- Sits between the pivot nut of powered pruning shears and a needle thrust bearing. The nut sets the blade's play through it.
- Datum: top of the bearing's upper washer, on the pivot axis; z toward the nut.
- Bearing: 24 mm outside, 10 mm bore, 4 mm high with its washers. It stands on a turning steel hub, 30 mm across.
- An O-ring, 24 mm inside and 1.5 mm thick, lies round the bearing on that hub.
- Pivot: a 9.97 mm shoulder that ends at z = 4.45, then an M8 thread with a 16 mm washer and lock nut.
- The surrounding case has a 31.2 mm hole.
- Thrust: about 500 N from the gears in a full cut.
- Sap, rain and chips. 30 a year.

Wet sap rules out plain steel, so the cup is turned from 303 stainless bar. The race's seat and the bore are cut in one chucking and are therefore square to each other.

The M8 washer is only 16 mm wide and the bearing 24 mm. A base 5 mm thick spreads the nut's force over the whole race, so the thin bearing washer does not dish.

The base also stands 0.55 mm above the end of the shoulder. The nut therefore presses on the cup and never on the shoulder, and can set the play. The 10.05 mm bore centres the cup on the shoulder.

A skirt hangs 2.7 mm down over the needles, with a 24.2 mm bore. It leaves 1.3 mm above the turning hub, which the O-ring closes. At 30 mm outside, the cup clears the case by 0.6 mm all round. Its top tapers to 20 mm.

The part in FreeCAD (millimetres):

```python
"""Thrust cup. Backs the thrust bearing's whole race, is centred by the pivot's shoulder, and roofs the needles."""

import FreeCAD as App
import Part
from FreeCAD import Vector

Z = Vector(0, 0, 1)
SECTOR_HUB_D = 30
THRUST_CUP_T = 5
THRUST_CUP = ([(29.4, -2.7), (SECTOR_HUB_D, -2.4), (SECTOR_HUB_D, 2), (20, THRUST_CUP_T)],
              [(24.6, -2.7), (24.2, -2.5), (24.2, 0), (10.05, 0), (10.05, 4.7), (10.65, THRUST_CUP_T)])

outside, inside = THRUST_CUP
points = [Vector(d / 2, 0, z) for d, z in outside + inside[::-1]]
profile = Part.Face(Part.makePolygon(points + points[:1]))

result = profile.revolve(Vector(0, 0, 0), Z, 360)
Part.show(result)
```
